This part is the tilting carrier of a flywheel. Origin: where the level tilt axis (Y) crosses the upright spin axis (Z).

- The wheel is 120 mm across and lies between z = 4 and 16. It goes in from below.
- Its upper bearing, 22 mm outside, lies at z = 20 to 27 and must slide in its seat. A cap with three M3 screws on a 31 mm circle covers it.
- A stub shaft bolts to each end. Its 27 mm flange seats at y = ±67, with four M3 screws on a 19 mm circle. At the pulley's end these reach in to y = 61.5.
- A flat cross-piece closes the underside at z = -15. It carries the lower bearing, so it must return to the same place after removal.
- A pulley starts at y = 70.5.
- Tilting the spinning wheel loads the carrier with 2.4 N m about X.
- Ten a year.

The wheel needs room and both spin bearings need one line. The yoke is milled from 6061-T6, with the wheel's room, bearing seat and dowel holes cut from below in one set-up.

The block is 60 mm wide, 138 mm long and 41 mm high. Its room is 125 mm across and ends at z = 19, so the wheel has 2.5 mm round it and 3 mm above. The stub screws at the pulley's end stand 0.6 mm into the room and leave the wheel 1.7 mm there, so they must not be longer. The 7 mm roof holds the 22 mm bearing seat. If the roof alone took the whole load at that hole, stress would be 2400 / (38 x 7² / 6) = 7.7 MPa.

The round room leaves the end walls thin in the middle and thick at the corners. The cross-piece's four M4 threads therefore sit at x = ±24, y = ±63.5, where the wall is about 11 mm. Two 3 mm dowels beside them restore its place. Recesses 2 mm deep centre the stub flanges.

CAD program (build123d, mm):

```python
"""Yoke."""

import math
from build123d import *

X, Y, Z = Vector(1, 0, 0), Vector(0, 1, 0), Vector(0, 0, 1)
STANDING = (Align.CENTER, Align.CENTER, Align.MIN)
HANGING = (Align.CENTER, Align.CENTER, Align.MAX)
M3 = 3
M4 = 4
BREAK, LEAD_IN = 0.3, 0.5
FIT, TIGHT = 0.02, 0.02  # play of a stub's flange in its recess, taken off the flange; interference of a dowel
PROFILE = 20
BEARING_OD = 22
CARRIER_WIDTH, CARRIER_END, YOKE_TOP, YOKE_ROUND = 60, 69, 26, 12
YOKE_CEILING, YOKE_FOOT, WHEEL_ROOM, ROOM_FILLET = 19, -15, 125, 4
BRIDGE_SCREWS = [(sx * 24, sy * 63.5) for sx in (-1, 1) for sy in (-1, 1)]
BRIDGE_THREAD = 13
DOWELS = [(17, -64.5), (-17, 64.5)]
DOWEL = 3
DOWEL_DEPTH = 6
STUB_FLANGE, STUB_SINK, STUB_BOLTS = 27, 2, 19
STUB_ROOT = CARRIER_END - STUB_SINK
GUIDE_LEAD_IN = 0.8
CAP_BOLTS = 31


def bolt_circle(diameter, count, start=45):
    return [(diameter / 2 * math.cos(a), diameter / 2 * math.sin(a)) for a in (math.radians(start + 360 * k / count) for k in range(count))]


CAP_SCREWS = bolt_circle(CAP_BOLTS, 3, 90)
STUB_SCREWS = bolt_circle(STUB_BOLTS, 4)

with BuildPart() as yoke:
    with Locations((0, 0, YOKE_FOOT)):
        Box(CARRIER_WIDTH, 2 * CARRIER_END, YOKE_TOP - YOKE_FOOT, align=STANDING)
    fillet(yoke.edges().filter_by(Axis.X).group_by(Axis.Z)[-1], YOKE_ROUND)
    with BuildPart(mode=Mode.SUBTRACT) as room:
        with Locations((0, 0, YOKE_CEILING)):
            Cylinder(WHEEL_ROOM / 2, WHEEL_ROOM, align=HANGING)
        fillet(room.edges().group_by(Axis.Z)[-1], ROOM_FILLET)
    with Locations((0, 0, YOKE_TOP)):
        CounterSinkHole(BEARING_OD / 2, BEARING_OD / 2 + LEAD_IN, counter_sink_angle=90)
        with Locations(*CAP_SCREWS):
            Hole(M3 / 2)
    with Locations(Plane(Z * YOKE_CEILING, z_dir=-Z)):
        CounterSinkHole(BEARING_OD / 2, BEARING_OD / 2 + GUIDE_LEAD_IN, counter_sink_angle=90)  # the rotor's upper bearing comes in from below
    for way in (Y, -Y):
        with Locations(Plane(way * CARRIER_END, x_dir=X, z_dir=way)):
            Hole(STUB_FLANGE / 2, STUB_SINK)
            with Locations(*STUB_SCREWS):
                Hole(M3 / 2, PROFILE / 2)
    chamfer([e for e in yoke.edges().filter_by(GeomType.CIRCLE) if abs(e.radius - STUB_FLANGE / 2) < FIT and abs(e.arc_center.Y) > STUB_ROOT + 1], BREAK)
    with Locations((0, 0, YOKE_FOOT)):
        with Locations(*BRIDGE_SCREWS):
            Hole(M4 / 2, BRIDGE_THREAD)
        with Locations(*DOWELS):
            Hole((DOWEL - TIGHT) / 2, DOWEL_DEPTH)

result = yoke.part
```
